- A raised housing on a vehicle's front hatch that presents a stop button or a key switch to a standing person.
- Datum: the point on the hatch straight below the switch; mm.
- Switch: 22 mm size, upright, reaching 38 below the surface that it sits on.
- Cable glands, 24 high, stand on the hatch under the switch. The cable needs about 50 between gland and switch.
- M5 nuts in the hatch: 42 to each side, 107.4 ahead and 74.4 behind.
- To one side, a console's open end at 75.5, which this housing's end plate covers. To the other, the hatch's edge at 81.5.
- Ahead, a sloping cover's rear edge at 97, 32 above the hatch; low parts may pass under it. Behind, screw heads begin at 91.
- 2 mm end plates will close both sides.
- A fist may hit the button. Rain, mud.
- 60 a year.

Height comes first. Switch, cable and gland stack up to 38 + 50 + 24 = 112, so the top is 114.5 above the hatch.

A strip of 2 mm DC01, 145 wide, is laser-cut and folded five times into a hat with two feet. With the end plates it is 149 wide and stays 1 clear of the console. DC01 folds cleanly at an inner radius of 2.

The front wall stands 95 ahead of the switch, just behind the sloping cover's edge. Its 20 mm foot runs on under the cover, which hides those screws. The rear foot ends 82 behind the switch, clear of the screw heads.

The top's front part falls by 12 over 42, so water runs off it forward. The 115 behind that is level: water can stand round the switch, whose IP67 seal keeps it out. The 22.3 hole fits the switch, and four 5.5 holes take the M5 screws. Tumbling takes the sharp edges off where hands reach.

The part in build123d (millimetres):

```python
"""Shoulder hood. The datum on the hatch, straight below the switch, is at (0, -680, 507.5); ahead is -y, and z is up."""

import math
from build123d import *

CLEAR = {3: 3.4, 4: 4.5, 5: 5.5, 6: 6.6, 8: 9, 10: 11, 12: 13.5, 16: 17.5}  # ISO 273 medium
HULL_TOP = 500
PANEL = {size: size + 0.3 for size in (12, 16, 20, 22, 30, 32)}  # holes for fittings with a lock nut; 22.3 is that of IEC 60947-5-1
HATCH_T = 4
SPACER_H = 3.5
HATCH_Z = HULL_TOP + SPACER_H
HATCH_TOP = HATCH_Z + HATCH_T
HOOD_T, HOOD_TOP, HOOD_BACK, HOOD_FOOT, HOOD_SLOPE = 2, 622, -618, 20, (42, 12)
CONSOLE_U = 245
SHOULDER_U = 395
SHOULDER_FRONT = -775
BUTTON_Y = -680
SHOULDER_W = SHOULDER_U - CONSOLE_U - 1
SHOULDER_SCREWS = (-42, 42)


def outline(points):
    """A closed face through (x, y) corners; a third number rounds that corner."""
    spots = [Vector(p[0], p[1]) for p in points]
    corners = []
    for k, (point, here) in enumerate(zip(points, spots)):
        back, on = (spots[k - 1] - here).normalized(), (spots[(k + 1) % len(spots)] - here).normalized()
        if len(point) < 3 or not point[2]:
            corners.append((here, None, here))
            continue
        half = math.acos(back.dot(on)) / 2
        run, rise = point[2] / math.tan(half), point[2] / math.sin(half) - point[2]
        corners.append((here + back * run, here + (back + on).normalized() * rise, here + on * run))
    edges = []
    for (start, middle, end), (following, _, _) in zip(corners, corners[1:] + corners[:1]):
        if middle is not None:
            edges.append(Edge.make_three_point_arc(start, middle, end))
        if (following - end).length > 1e-6:
            edges.append(Edge.make_line(end, following))
    face = Face(Wire(edges))
    return face if face.normal_at().Z > 0 else -face


def sheet_faces(points, t, bend):
    """The corners of both faces of a bent sheet. The metal lies left of the points; bend is the inner radius."""
    spots = [Vector(*p) for p in points]
    ways = [(b - a).normalized() for a, b in zip(spots, spots[1:])]
    near, far = [], []
    for spot, before, after in zip(spots, ways[:1] + ways, ways + ways[-1:]):
        turn = before.cross(after).Z
        across = spot + Vector(-before.Y - after.Y, before.X + after.X) * (t / (1 + before.dot(after)))
        radii = (0, 0) if abs(turn) < 1e-9 else (bend + t, bend) if turn > 0 else (bend, bend + t)
        near.append((spot.X, spot.Y, radii[0]))
        far.append((across.X, across.Y, radii[1]))
    return near, far


def folded(points, t, bend):
    """The section of a bent sheet."""
    near, far = sheet_faces(points, t, bend)
    return outline(near + far[::-1])


def hood_screws(front, xs, centre=0):
    return [(centre + x, y) for x in xs for y in (front - HOOD_FOOT * 0.62, HOOD_BACK + HOOD_FOOT * 0.62)]


def holes(diameter, places, length=60, rotation=(0, 0, 0), align=Align.CENTER):
    """Round holes in the piece that is being built, each centred on its place."""
    with Locations(*places):
        Cylinder(diameter / 2, length, rotation=rotation, align=align, mode=Mode.SUBTRACT)


def hood_line(front):
    """The outside of a hood in y and z, from its rear foot over the top."""
    foot = HATCH_TOP + HOOD_T
    return [(HOOD_BACK + HOOD_FOOT, foot), (HOOD_BACK, foot), (HOOD_BACK, HOOD_TOP), (front + HOOD_SLOPE[0], HOOD_TOP), (front, HOOD_TOP - HOOD_SLOPE[1]), (front, foot), (front - HOOD_FOOT, foot)]


with BuildPart() as piece:
    extrude(Plane.YZ * folded(hood_line(SHOULDER_FRONT), HOOD_T, HOOD_T), SHOULDER_W / 2 - HOOD_T, both=True)
    holes(CLEAR[5], [(*p, HATCH_TOP) for p in hood_screws(SHOULDER_FRONT, SHOULDER_SCREWS)], 10)
    holes(PANEL[22], [(0, BUTTON_Y, HOOD_TOP)], 10)

result = piece.part
```
